On a small FPV quadcopter this part holds the video unit, its camera and three antennas above the flight board, with 1.5 N on it at full thrust. Heights count from the frame's top face and positions from its middle, y forward: it stands on four soft grommets, 4.5 mm across and 5.6 mm high, 18.03 mm out on both axes, each with an M2 screw; the unit, 30.5 x 32.5 x 11.8 mm at its edges, lies at height 13 with M1.6 threads on a 25.5 mm square in its top, a cable leaving upwards and a plug at the rear; the camera, 20 mm wide, turns about M2 threads at y 29, height 37.8, from 10 to 40 degrees up, with a second pair 10 mm below. Two upright 1.1 mm antenna leads go at the rear corners and one crosswise at the front, while 65 mm propellers turn about x and y ±40.7 at heights 10 to 14; yearly need 1,500.

Openings on every side, arched legs and antenna mounts would call for a mould with several slides. At 1,500 a year I print it in PA12 powder, which needs no tool or supports.

The cage leaves 0.3 mm round the unit, and its side posts are 1.25 mm thick. That keeps the front corners 34.0 mm from the propeller axes, 1.5 mm beyond the blade tips. The front is open, so the unit slides in with its cable. Four arches spread down to the grommets, and the rear and side bars are hollowed so that a key reaches the stack screws.

Two cheeks, 1 mm thick at the camera, flex enough to clamp it. The lower screws run in curved slots whose ends stop the tilt at 10 and 40 degrees. Each rear ear has a 1.2 mm bore for its lead. The lead's plug, 2.2 mm across, doesn't pass, so it is crimped on once the lead is through; the bore is 0.1 mm loose, and a drop of epoxy holds the lead in it. The front clips have a 0.9 mm slit and one jaw freed by a slot, so the 1.1 mm lead snaps in.

The part in CadQuery (millimetres):

```python
"""Canopy."""

import math
import cadquery as cq

M2_PRINTED, M16_PRINTED = 2.4, 2  # clearance holes in the printed pieces
STACK_SQUARE = 25.5  # standard whoop board pattern, turned 45 degrees
STACK_R = STACK_SQUARE / math.sqrt(2)
EDGE = 0.15
GROMMET_H = 5.6
CAGE_W, CAGE_REAR, CAGE_FRONT, CAGE_R = 33.6, -17.7, 17, 3
POST_FACET = 1.8
CAGE_Z, CAGE_TOP, BAR_T, CAGE_PLAY = 10.4, 26.9, 1.2, 0.3
WINDOW_W, SIDE_WINDOW_W, WINDOW_R = 26, 23, 1.6
ROOF_WINDOW, CORNER_PAD, SCALLOP, SCALLOP_R = 26.6, 10.3, 2.4, 22
FOOT_R, FOOT_TOP, FOOT_IN = 2.4, 9.5, 0.7
ARCH_OVER = [(2.4, FOOT_TOP), (4.2, 10.7), (6.3, 11.9), (8.8, 12.5), (11.4, 12.7)]
ARCH_UNDER = [(2.6, GROMMET_H), (3.3, 6.6), (5.2, 8), (9.4, 9.8), (13.3, CAGE_Z)]
EAR_X, EAR_Y, EAR_H, EAR_W = 16.5, -18.3, 2.7, 3.3
EAR_ROOT_X, EAR_ROOT_Y, EAR_BEVELS, EAR_BORE = 13.2, -12, (1.3, 0.3), 1.2  # the bevel of the outer corner, below and above
CLIP_BORE = 1
CLIP_GAP = 0.9
CLIP_MOUTH = 1.5
JAW_T, JAW_SLOT = 1.2, 0.5  # a slot behind the bore of each T antenna clip frees one jaw, which springs by 0.2
JAW_SLOT_AT = (EAR_W - JAW_SLOT) / 2 - JAW_T
PIVOT_Y, PIVOT_Z, CHEEK_T, CHEEK_R = 29, 37.8, 1, 2.4
CHEEK_ROOT_Y, CHEEK_ROOT_X, CHEEK_TAPER_TOP = 14.6, 13, 36
GUSSET_FROM, GUSSET_TO = 20, 23  # from each front post to its cheek
TILT, TILT_MIN, TILT_MAX = 25, 10, 40
T_Y = 20.6
T_Z = 24.3
T_EYE_W = 2
UNIT_W, UNIT_L, UNIT_H, UNIT_R, UNIT_Z = 30.5, 32.5, 11.8, 2, 13
UNIT_SQUARE = 25.5
CAMERA_W = 20
CAMERA_SCREWS = 10
HEAD_D = 3.5


def polar(r, angle):
    return r * math.cos(math.radians(angle)), r * math.sin(math.radians(angle))


def rounded(workplane, corners):
    """An outline through the corners (x, y, radius), each rounded to its own radius."""
    points, arcs = [cq.Vector(c[0], c[1]) for c in corners], []
    for k, (*_, r) in enumerate(corners):
        at = points[k]
        back, on = (points[k - 1] - at).normalized(), (points[(k + 1) % len(points)] - at).normalized()
        half = back.getAngle(on) / 2
        reach = r / math.tan(half)
        arcs.append((at + back * reach, at + (back + on).normalized() * (r / math.sin(half) - r), at + on * reach))
    outline = workplane.moveTo(arcs[-1][2].x, arcs[-1][2].y)
    for (start, middle, end), (*_, r) in zip(arcs, corners):
        outline = outline.lineTo(start.x, start.y)
        if r:
            outline = outline.threePointArc(middle, end)
    return outline.close()


def symmetric(outline):
    """One face from the right half of its outline."""
    face = cq.Face.makeFromWires(outline.val())
    return cq.Workplane(outline.plane).newObject(face.fuse(face.mirror("YZ")).clean().Faces())


STACK = [(0, -STACK_R), (0, STACK_R), (STACK_R, 0), (-STACK_R, 0)]
UNIT_SCREWS = [(x * UNIT_SQUARE / 2, y * UNIT_SQUARE / 2) for x in (1, -1) for y in (1, -1)]


def arch(inside, outside, span):
    """The arch on the -Y side: it sweeps from two posts down and out to a foot on the stack screw."""
    toe = -STACK_R - FOOT_R
    elevation = (
        cq.Workplane("XZ")
        .spline(ARCH_OVER)
        .polyline([ARCH_OVER[-1], (span, ARCH_OVER[-1][1]), (span, CAGE_Z), ARCH_UNDER[-1]])
        .spline(ARCH_UNDER)
        .polyline([ARCH_UNDER[0], (0, GROMMET_H), (0, FOOT_TOP), ARCH_OVER[0]])
        .close()
    )
    plan = (
        cq.Workplane("XY")
        .spline(
            [(0, toe), (FOOT_R, toe + 0.7), (ARCH_OVER[2][0], (toe + 3 * outside) / 4), (ARCH_OVER[-1][0], outside)],
            tangents=[(1, 0), (1, 0)],
        )
        .polyline([(ARCH_OVER[-1][0], outside), (span, outside), (span, inside), (0, inside), (0, toe)])
        .close()
    )
    return symmetric(elevation).extrude(-toe + 1).intersect(symmetric(plan).extrude(CAGE_TOP))


def cheek():
    """The right side of the neck, with its gusset, the pivot hole and the tilt slot."""
    pivot = cq.Vector(PIVOT_Y, PIVOT_Z)
    swing = lambda r, tilt: pivot + cq.Vector(*polar(r, tilt - 90))
    root, under = cq.Vector(CHEEK_ROOT_Y, CAGE_TOP), UNIT_Z + UNIT_H + CAGE_PLAY
    rise = pivot - root
    lean = math.degrees(math.atan2(rise.y, rise.x) + math.asin(CHEEK_R / rise.Length))
    shoulder = pivot + cq.Vector(*polar(CHEEK_R, lean + 90))
    nose, face, post = cq.Vector(*polar(CHEEK_R, TILT_MAX)), CAMERA_W / 2 + CHEEK_T, UNIT_W / 2 + CAGE_PLAY
    spare = math.degrees((M2_PRINTED - 2) / 2 / CAMERA_SCREWS)  # the slot's ends meet the screw at the limits
    first, last = TILT_MIN + spare, TILT_MAX - spare

    def track(x, width):
        """The outline of a slot along the path of the clamping screw."""
        inner, outer = CAMERA_SCREWS - width / 2, CAMERA_SCREWS + width / 2
        start = swing(inner, first)
        return (
            cq.Workplane("YZ", origin=(x, 0, 0))
            .moveTo(start.x, start.y)
            .threePointArc(swing(inner, TILT), swing(inner, last))
            .threePointArc(swing(CAMERA_SCREWS, last) + cq.Vector(*polar(width / 2, last)), swing(outer, last))
            .threePointArc(swing(outer, TILT), swing(outer, first))
            .threePointArc(swing(CAMERA_SCREWS, first) - cq.Vector(*polar(width / 2, first)), start)
            .close()
        )

    side = (
        cq.Workplane("YZ", origin=(CAMERA_W / 2, 0, 0))
        .polyline([swing(CAMERA_SCREWS + CHEEK_R, TILT_MIN), swing(CAMERA_SCREWS + CHEEK_R, 0), (CAGE_FRONT, under), (root.x, under), root, shoulder])
        .threePointArc(pivot + cq.Vector(*polar(CHEEK_R, (lean + 90 + TILT_MAX) / 2)), pivot + nose)
        .polyline([pivot + nose, swing(CAMERA_SCREWS, TILT_MAX) + nose])
        .threePointArc(swing(CAMERA_SCREWS, TILT_MAX) + cq.Vector(*polar(CHEEK_R, TILT_MAX - 45)), swing(CAMERA_SCREWS + CHEEK_R, TILT_MAX))
        .threePointArc(swing(CAMERA_SCREWS + CHEEK_R, (TILT_MIN + TILT_MAX) / 2), swing(CAMERA_SCREWS + CHEEK_R, TILT_MIN))
        .close()
        .extrude(CHEEK_ROOT_X - CAMERA_W / 2)
    )
    taper = (  # it tapers from the roof to the pivot
        cq.Workplane("XZ")
        .polyline([(CHEEK_ROOT_X, CAGE_TOP), (CHEEK_ROOT_X, 2 * PIVOT_Z), (face, 2 * PIVOT_Z), (face, CHEEK_TAPER_TOP)])
        .close()
        .extrude(-2 * PIVOT_Y)
    )
    gusset = (
        cq.Workplane("XY", origin=(0, 0, under))
        .polyline([(CHEEK_ROOT_X, CAGE_FRONT), (post, CAGE_FRONT), (post, GUSSET_FROM), (CHEEK_ROOT_X, GUSSET_TO)])
        .close()
        .extrude(CAGE_TOP - under)
    )
    seat = track(face, 2 * CHEEK_R + 0.2).extrude(CHEEK_ROOT_X - face)  # seat of the clamping screw's head
    pivot_hole = cq.Workplane("YZ", origin=(0, PIVOT_Y, PIVOT_Z)).circle(M2_PRINTED / 2).extrude(CHEEK_ROOT_X)
    tilt_slot = track(0, M2_PRINTED).extrude(CHEEK_ROOT_X)
    return side.cut(taper).union(gusset).cut(seat).cut(pivot_hole).cut(tilt_slot)


def clip_mouth():
    """The bore of an antenna clip, and its slit, which flares toward +Y."""
    flank = [(0, CLIP_GAP / 2), (CLIP_BORE * 0.7, CLIP_GAP / 2), (EAR_W / 2, CLIP_MOUTH / 2), (EAR_W, CLIP_MOUTH / 2)]
    plane = cq.Workplane("YZ", origin=(UNIT_W / 2 + CAGE_PLAY, T_Y, T_Z))
    slit = plane.polyline([(x, -y) for x, y in flank] + flank[::-1]).close().extrude(T_EYE_W)
    bore = cq.Workplane(plane.plane).circle(CLIP_BORE / 2).extrude(T_EYE_W)
    return bore.union(slit)


def antenna_ear(bay):
    """The right ear: a closed, bevelled block that flares into the rear bar; a video antenna's lead is threaded through it."""
    side, tip, low = EAR_X + EAR_W / 2, EAR_Y - EAR_W / 2, CAGE_TOP - EAR_H
    plan = [(EAR_ROOT_X, CAGE_REAR, 0), (EAR_X - EAR_W / 2, tip, 1), (side, tip, 0), (side, EAR_Y + EAR_W, 2), (CAGE_W / 2, EAR_ROOT_Y, 0), (EAR_ROOT_X, EAR_ROOT_Y, 0)]
    below, above = ([(side - bevel - 1, tip - 1), (side + 1, tip - 1), (side + 1, tip + bevel + 1)] for bevel in EAR_BEVELS)
    corner = (
        cq.Workplane("XY", origin=(0, 0, low))
        .polyline(below)
        .close()
        .workplane(offset=EAR_H)
        .polyline(above)
        .close()
        .loft()
    )
    return (
        rounded(cq.Workplane("XY", origin=(0, 0, low)), plan)
        .extrude(EAR_H)
        .cut(rounded(cq.Workplane("XY"), bay).extrude(CAGE_TOP))
        .copyWorkplane(cq.Workplane("XY", origin=(0, 0, CAGE_TOP)))
        .pushPoints([(EAR_X, EAR_Y)])
        .cskHole(EAR_BORE, EAR_BORE + 4 * EDGE, 90)
        .cut(corner)
    )


def antenna_eye():
    """The right eye for the T antenna, on the front post; its lower jaw springs."""
    inner, middle = UNIT_W / 2 + CAGE_PLAY, (T_Y + CAGE_FRONT) / 2
    jaw_slot = (
        cq.Workplane("YZ", origin=(inner, middle, T_Z - JAW_SLOT_AT))
        .slot2D(T_Y - CAGE_FRONT, JAW_SLOT)
        .extrude(T_EYE_W)
    )
    return (
        cq.Workplane("YZ", origin=(inner, middle, T_Z))
        .rect(T_Y + EAR_W - CAGE_FRONT, EAR_W)
        .extrude(T_EYE_W)
        .edges("|X")
        .fillet(0.3)
        .cut(clip_mouth())
        .cut(jaw_slot)
    )


half, room, lid = CAGE_W / 2, UNIT_W / 2 + CAGE_PLAY, UNIT_Z + UNIT_H
back, roof, sill = -UNIT_L / 2 - CAGE_PLAY, CAGE_TOP - BAR_T, ARCH_OVER[-1][1]
flank = [(half - POST_FACET, CAGE_REAR, 0), (half, CAGE_REAR + POST_FACET, 0), (half, CAGE_FRONT, 1)]
plan = [*flank, *((-x, y, r) for x, y, r in flank[::-1])]
bay = [(room, back, UNIT_R), (room, CAGE_FRONT + 1, 0), (-room, CAGE_FRONT + 1, 0), (-room, back, UNIT_R)]
rear_window, side_window = ([(w / 2, sill, WINDOW_R), (w / 2, lid, 0.3), (-w / 2, lid, 0.3), (-w / 2, sill, WINDOW_R)] for w in (WINDOW_W, SIDE_WINDOW_W))
pad, roof_t = 2 * CORNER_PAD - 1, CAGE_TOP - lid
above_lid = cq.Plane(origin=(0, 0, lid))

# cage: four posts under a roof frame; the air unit slides in from the front, where the roof is open for its camera cable
canopy = (
    rounded(cq.Workplane("XY", origin=(0, 0, CAGE_Z)), plan)
    .extrude(CAGE_TOP - CAGE_Z)
    .cut(rounded(cq.Workplane("XY"), bay).extrude(lid))
    .cut(rounded(cq.Workplane("XZ"), rear_window).extrude(CAGE_W, both=True))
    .cut(cq.Workplane("XZ").rect(2 * ARCH_OVER[-1][0], 2 * lid).extrude(CAGE_W, both=True))
    .cut(cq.Workplane("XZ").rect(pad, 2 * roof).extrude(CAGE_W, both=True))
    .cut(rounded(cq.Workplane("YZ"), side_window).extrude(CAGE_W, both=True))
    .cut(cq.Workplane("YZ").rect(SIDE_WINDOW_W - 2 * WINDOW_R, 2 * roof).extrude(CAGE_W, both=True))
    .cut(cq.Workplane(above_lid).rect(ROOF_WINDOW, pad).extrude(roof_t).edges("|Z").fillet(2))
    .cut(cq.Workplane(above_lid).rect(pad, ROOF_WINDOW).extrude(roof_t).edges("|Z").fillet(2))
    .cut(cq.Workplane(above_lid).box(pad, CAGE_W, roof_t, centered=(True, False, False)))
)
# the rear bar and the side bars are hollowed to let a key down to the stack screws
canopy = canopy.cut(
    cq.Workplane(above_lid)
    .pushPoints([polar(STACK_R + SCALLOP_R - SCALLOP, 90 * k) for k in (2, 3, 4)])
    .circle(SCALLOP_R)
    .extrude(roof_t)
)
# four arches, each ending in a foot
canopy = canopy.union(arch(back + FOOT_IN, CAGE_REAR, half - CAGE_R))
canopy = canopy.union(arch(back + FOOT_IN, -CAGE_FRONT, half - 1).rotate((0, 0, 0), (0, 0, 1), 180))
for turn in (90, -90):
    canopy = canopy.union(arch(-room, -half, half - CAGE_R).rotate((0, 0, 0), (0, 0, 1), turn))
canopy = (
    canopy
    .cut(cq.Workplane("XY", origin=(0, 0, GROMMET_H)).pushPoints(STACK).circle(M2_PRINTED / 2).extrude(FOOT_TOP))
    .cut(cq.Workplane("XY", origin=(0, 0, FOOT_TOP)).pushPoints(STACK).circle(HEAD_D / 2 + 0.3).extrude(UNIT_Z - FOOT_TOP))
    .cut(cq.Workplane(above_lid).pushPoints(UNIT_SCREWS).circle(M16_PRINTED / 2).extrude(roof_t))
)
for side in (antenna_ear(bay), antenna_eye(), cheek()):
    canopy = canopy.union(side).union(side.mirror("YZ"))

result = canopy
```
